This gear is the last step before the output of a micro servo. It turns freely on a fixed 1.5 mm pin, in grease.

Heights are in mm from the underside of its driven teeth. A 9-tooth pinion, module 0.25, shift +0.35, drives it from 4.5 mm to one side, between -0.35 and 2.2; the reduction is 3:1. It drives a 22-tooth wheel, module 0.3, shift -0.3, from 2.45 to 5.95, whose axis is 4.8 mm to the other side; the reduction is 2.2:1. Both have 20 degree teeth. That wheel delivers 0.47 N m at stall.

End faces at -0.08 and 6.3 hold the gear on its pin. Nothing may reach beyond 3.6 mm radius, nor beyond 2 mm above a height of 3.7, where the top cover closes round the pinion. The shop hobs nothing finer than module 0.3 and grinds no bore under 3 mm. Make 100,000 a year.

The two ratios call for 27 driven teeth and a 10-tooth pinion. The driven teeth are too fine to hob, so wheel, pinion and bore are metal injection moulded as one piece, with no press joint to slip. At stall the pinion carries 0.47 N m / 3.3 mm = 142 N, which calls for case-hardened 16MnCr5.

The wheel is 2.1 mm wide and 7.05 mm across. The pinion is 3.95 mm long: it spans the 0.35 mm gap and the whole 3.5 mm mating face, and stands 0.1 mm proud. Its +0.3 shift matches the output wheel's and leaves 0.45 mm of steel between root and bore.

A 2.3 mm collar ends at 6.22 mm, so a small smooth face takes the thrust, with 0.16 mm of end play in all. The bore is reamed to 1.52 mm before hardening. A cone at its lower end guides it onto the pin.

The model, in build123d:

```python
"""Gear 4."""

import math
from collections import namedtuple
from build123d import *

Teeth = namedtuple("Teeth", "module count shift addendum thinned width")
PRESSURE_ANGLE = 20
FOOT_DEPTH, FOOT_KNEE = 0.5, 0.24  # the root's rounding: its least depth in modules, and how far it fills the corner
END_PLAY = 0.08
WHEEL_GAP = 0.35
COLLAR_H = 0.1
EDGE_BREAK = 0.1
MOTOR_PINION = Teeth(0.15, 10, 0.4, 1, 0, 1.5)
WHEELS = {1: Teeth(0.15, 47, -0.4, 1, 0.03, 0.5), 2: Teeth(0.2, 35, -0.35, 1, 0.03, 0.6),
          3: Teeth(0.2, 33, -0.6, 1, 0, 1), 4: Teeth(0.25, 27, -0.35, 0.95, 0.02, 2.1)}
OUTPUT = Teeth(0.3, 22, -0.3, 0.9, 0, 3.5)
PINION_EXTRA = WHEEL_GAP + COLLAR_H  # a pinion spans the gap under the next wheel, and stands proud of it
PINIONS = {1: Teeth(0.2, 10, 0.35, 0.95, 0, WHEELS[2].width + PINION_EXTRA),
           2: Teeth(0.2, 12, 0.6, 0.8, 0.02, WHEELS[3].width + PINION_EXTRA),
           3: Teeth(0.25, 9, 0.35, 0.95, 0, WHEELS[4].width + PINION_EXTRA),
           4: Teeth(0.3, 10, 0.3, 0.95, 0.02, OUTPUT.width + PINION_EXTRA)}
COLLAR_D = {1: 1.6, 2: 2.1, 3: 1.7, 4: 2.3}
OUTPUT_X = -6.6
IDLER_X = OUTPUT_X + OUTPUT.module * (OUTPUT.count + PINIONS[4].count) / 2
FIRST_X = IDLER_X + WHEELS[4].module * (WHEELS[4].count + PINIONS[3].count) / 2
MOTOR_X = FIRST_X + WHEELS[1].module * (WHEELS[1].count + MOTOR_PINION.count) / 2
GEAR_X = {1: FIRST_X, 2: IDLER_X, 3: FIRST_X, 4: IDLER_X}
IDLER_PIN_D = 1.5
FIRST_PIN_D = 1
BORE_PLAY = 0.02  # the bores run in grease; too small to hone, they are reamed before hardening
GEAR_BORE = {n: (FIRST_PIN_D if x == FIRST_X else IDLER_PIN_D) + BORE_PLAY for n, x in GEAR_X.items()}
UPWARD = (Align.CENTER, Align.CENTER, Align.MIN)


def level(z):
    return Plane.XY.offset(z)


def polar(r, degrees):
    return r * math.cos(math.radians(degrees)), r * math.sin(math.radians(degrees))


def tip_d(t):
    return t.module * (t.count + 2 * t.addendum + 2 * t.shift)


def root_d(t):
    return t.module * (t.count - 2.5 + 2 * t.shift)


def toothed_face(curves, count, turn=0.0):
    """Teeth round the origin, the first at `turn`. Curves are lines or arcs of (radius, angle), from mid-gap to tip."""
    edges = []
    for k in range(count):
        middle = turn + 360 * k / count
        tip_r, tip_half = curves[-1][-1]
        mirrored = [[(r, -a) for r, a in curve] for curve in curves]
        for curve in [*curves, *mirrored, [(tip_r, tip_half), (tip_r, 0), (tip_r, -tip_half)]]:
            points = [polar(r, middle + a) for r, a in curve]
            edges.append(Edge.make_line(*points) if len(points) == 2 else Edge.make_three_point_arc(*points))
    face = Face(Wire(edges))
    return face if face.normal_at().Z > 0 else -face


def gear_face(t, turn=0.0):
    """Involute teeth with a fully rounded root."""
    angle = math.radians(PRESSURE_ANGLE)
    base_r, root_r, tip_r = t.module * t.count / 2 * math.cos(angle), root_d(t) / 2, tip_d(t) / 2
    at_pitch = (math.pi / 2 + 2 * t.shift * math.tan(angle) - t.thinned / t.module) / t.count

    def half(r):
        roll = math.acos(min(base_r / r, 1))
        return math.degrees(at_pitch + math.tan(angle) - angle - math.tan(roll) + roll)

    start_r, gap = max(base_r, root_r + FOOT_DEPTH * t.module), 180 / t.count
    flank = [(r, half(r)) for r in (start_r, (start_r + tip_r) / 2, tip_r)]
    knee = (root_r + FOOT_KNEE * (start_r - root_r), half(start_r) + FOOT_KNEE * (gap - half(start_r)))
    return toothed_face([[(root_r, gap), knee, flank[0]], flank], t.count, turn)


def gear_height(n):
    """The collars of gears 1 and 2 end under the next gear on their pin, those of 3 and 4 under the top cover."""
    return WHEELS[n].width + WHEELS.get(n + 1, OUTPUT).width + 2 * WHEEL_GAP - END_PLAY


n = 4
stock = 0.0

wheel, pinion, bore_r = WHEELS[n], PINIONS[n], GEAR_BORE[n] / 2
driver = 0 if GEAR_X.get(n - 1, MOTOR_X) > GEAR_X[n] else 180
driven = 0 if GEAR_X.get(n + 1, OUTPUT_X) > GEAR_X[n] else 180
wheel_teeth, pinion_teeth = gear_face(wheel, driver + 180 / wheel.count), gear_face(pinion, driven)
with BuildPart() as gear:
    extrude(wheel_teeth, wheel.width)
    with BuildSketch(level(wheel.width)):
        add(pinion_teeth)
    extrude(amount=pinion.width)
    Cylinder(COLLAR_D[n] / 2, gear_height(n), align=UPWARD)
    Hole(bore_r - stock)
    Cone(bore_r + EDGE_BREAK, EDGE_BREAK, bore_r, align=UPWARD, mode=Mode.SUBTRACT)  # lead-in for the pin

result = gear.part
```
